This cover closes a wheelchair's drive electronics against splashes (IPX4). The floor is a flat metal pan. Datum: the board's rear edge on the centre line; heights are above the pan.

- Board 158 × 112 mm, its top at 5.6
- A 12 mm shaft crosses at 112 ahead, its underside at height 11
- A harness socket stands 136 ahead and 23 left. Its 12 × 40 neck goes up through the cover, and its gasketed shoulder meets the cover's inside at height 28
- Rubber cable seals, 3 thick and 13 high, start at height 2: at the rear 82 wide and central, at the front 26 wide and 9 to the right
- Room: from 34 behind to 187 ahead; 62.5 to each side, and from 90 ahead on 75 below height 10.5; ceiling 31, falling from 8 behind to 10 at the rear limit
- Must not feed a fire
- 2,000 a year

Power electronics under a seat call for a flame-retardant plastic, and the roof has to follow a shaft and a sloping ceiling. That is a moulding: PC-ABS V0 with 2 mm walls and 1° of draft.

The roof lies at height 30 and dips to 10.3 under the shaft, which leaves 0.7 mm there. Only low components fit on the board below the dip, with 2.7 mm of room.

The rim stops 2 mm above the pan, and six feet set that gap, so a 3 mm foam gasket is always squeezed to 2. The six screw bosses stand outside the walls, so the cover's screws don't pierce the sealed room. Notches 76 and 20 mm wide lap the cable seals by 3 mm on each side and on top. The socket's neck passes a 12.6 × 40.6 opening, and its shoulder seals from inside.

The part in CadQuery (millimetres):

```python
"""Controller box. X points ahead, Y left and Z up; the board's rear edge lies at x = 146, and the pan's top at z = 85."""

import math
import cadquery as cq

SIDES = (1, -1)  # left, right
PIN_DRAFT = 0.55
RAIL_LOW = 85
BOARD_X = 196
MOTOR_PLUG = (-32.4, 32)
BRAKE_PLUG = (-40.5, 8)
PACK_PLUG = (94.5, -9)
HARNESS_PLUG = (86, 23)
BOX_ENDS, BOX_OUT, BOX_RIM, BOX_TOP, BOX_WALL, BOX_DRAFT = (120, 326), 61.5, 87, 115, 2, 1
BOX_SIDE = [(110, 80, 0), (340, 80, 0), (340, BOX_TOP, 0), (269, BOX_TOP, 3), (265.5, 95.3, 2), (250.5, 95.3, 2), (247, BOX_TOP, 3), (137.5, BOX_TOP, 12), (110, 92.5, 0)]  # it dips under the 12 mm shaft
BOX_SCREWS, BOX_BOSS = [(x, s * y) for x, y in ((116, 48), (258, 65.5), (312, 65.5)) for s in SIDES], (7.5, 95)
SEAL_H = 13
SEAL_LAP = 3
MOTOR_CABLE, HALL_CABLE, BRAKE_CABLE, PACK_CABLE, PACK_PITCH, HALL_OUT = 5.5, 2.5, 4, 4.5, 8, 18
REAR_SEAL = [(s * y, d) for y, d in ((MOTOR_PLUG[1], MOTOR_CABLE), (HALL_OUT, HALL_CABLE), (BRAKE_PLUG[1], BRAKE_CABLE)) for s in SIDES]  # holes, as (y, d)
FRONT_SEAL = [(PACK_PLUG[1] + s * PACK_PITCH / 2, PACK_CABLE) for s in SIDES]
HEADER_NECK = (12, 40)


def tan(angle):
    return math.tan(math.radians(angle))


def oblong(w, h, r, x=0, y=0):
    return [(x - w / 2, y - h / 2, r), (x + w / 2, y - h / 2, r), (x + w / 2, y + h / 2, r), (x - w / 2, y + h / 2, r)]


def corners(points, inset=0.0):
    """Each corner (x, y, radius) of a counter-clockwise outline, moved in by inset, as one point or the three of its arc."""
    out, count = [], len(points)
    for k, (x, y, r) in enumerate(points):
        here = cq.Vector(x, y)
        before = (here - cq.Vector(*points[k - 1][:2])).normalized()
        after = (cq.Vector(*points[(k + 1) % count][:2]) - here).normalized()
        bend = math.atan2(before.cross(after).z, before.dot(after))
        inward = cq.Vector(-before.y - after.y, before.x + after.x).normalized()
        here = here + inward * (inset / math.cos(bend / 2))
        if r:
            r = max(r - math.copysign(1, bend) * inset, 0.4)
            leg = r * math.tan(abs(bend) / 2)
            out.append([here - before * leg, here + inward * math.copysign(r / math.cos(bend / 2) - r, bend), here + after * leg])
        else:
            out.append([here])
    return out


def outline(plan, points, inset=0.0):
    """The outline, drawn on the workplane."""
    spots = corners(points, inset)
    plan = plan.moveTo(spots[0][0].x, spots[0][0].y)
    for k, spot in enumerate(spots):
        if k:
            plan = plan.lineTo(spot[0].x, spot[0].y)
        if len(spot) == 3:
            plan = plan.threePointArc(spot[1], spot[2])
    return plan.close()


def prism(points, z0, z1, draft, inset=0.0):
    """The outline from z0 to z1; it narrows toward z1 by the draft."""
    base = outline(cq.Workplane("XY", origin=(0, 0, z0)), points, inset)
    return outline(base.workplane(offset=z1 - z0), points, inset + abs(z1 - z0) * tan(draft)).loft(ruled=True)


def across(points, half, inset=0.0):
    """A side view (x, z), drawn out to both sides."""
    return outline(cq.Workplane("XZ", origin=(0, half, 0)), points, inset).extrude(2 * half)


def post(d, z0, z1, x, y, draft):
    """A round post along Z; it narrows toward z1 by the draft."""
    h = abs(z1 - z0)
    return cq.Solid.makeCone(d / 2, d / 2 - h * tan(draft), h, cq.Vector(x, y, z0), cq.Vector(0, 0, math.copysign(1, z1 - z0)))


def pilot(d, z0, z1, x, y):
    """A cored hole from its mouth at z0; it measures d halfway down."""
    return post(d + abs(z1 - z0) * tan(PIN_DRAFT), z0, z1, x, y, PIN_DRAFT)


def seal_span(holes):
    """The width and the middle of a cable seal."""
    ys = [y for y, _ in holes]
    return max(ys) - min(ys) + 18, (max(ys) + min(ys)) / 2


BOX_PLAN = oblong(BOX_ENDS[1] - BOX_ENDS[0], 2 * BOX_OUT, 8, sum(BOX_ENDS) / 2)
HEADER_AT = (BOARD_X + HARNESS_PLUG[0], HARNESS_PLUG[1])


def box_body(wall):
    return prism(BOX_PLAN, BOX_RIM - bool(wall), BOX_TOP + 1, BOX_DRAFT, wall).intersect(across(BOX_SIDE, BOX_OUT + 5, wall))


def roof_edge(edge):
    """Whether an edge of the room runs between its roof and the side or front walls."""
    c = edge.Center()
    beside = c.z > BOX_RIM and abs(c.y) > BOX_OUT - 4 and BOX_ENDS[0] + 9 < c.x < BOX_ENDS[1] - 9
    ahead = c.z > BOX_TOP - BOX_WALL - 1 and c.x > BOX_ENDS[1] - 6
    return beside or ahead


d, top = BOX_BOSS
result = box_body(0)
for x, y in BOX_SCREWS:  # each boss has a rib to the wall and a foot that stands on the pan
    rib = oblong(6, 2.2, 0, x + 4, y) if x < BOX_ENDS[0] else oblong(2.2, 6, 0, x, y - math.copysign(4, y))
    result = (
        result.union(post(d, BOX_RIM, top, x, y, BOX_DRAFT))
        .union(prism(rib, BOX_RIM, top - 1, BOX_DRAFT))
        .union(post(d - 1, BOX_RIM, RAIL_LOW, x, y, 2))
    )

room = box_body(BOX_WALL).edges().filter(roof_edge).fillet(BOX_WALL / 2)
result = result.cut(room)

for x, y in BOX_SCREWS:
    result = result.cut(pilot(2.8, RAIL_LOW, top - 1.5, x, y))

neck = outline(cq.Workplane("XY", origin=(0, 0, BOX_TOP - BOX_WALL - 1)), oblong(*HEADER_NECK, 3, *HEADER_AT), -0.3).extrude(BOX_WALL + 2)
result = result.cut(neck)

for x, holes in zip(BOX_ENDS, (REAR_SEAL, FRONT_SEAL)):
    wide, middle = seal_span(holes)
    result = result.cut(prism(oblong(9, wide - 2 * SEAL_LAP, 0, x, middle), BOX_RIM - 1, BOX_RIM + SEAL_H - SEAL_LAP, 4))
```
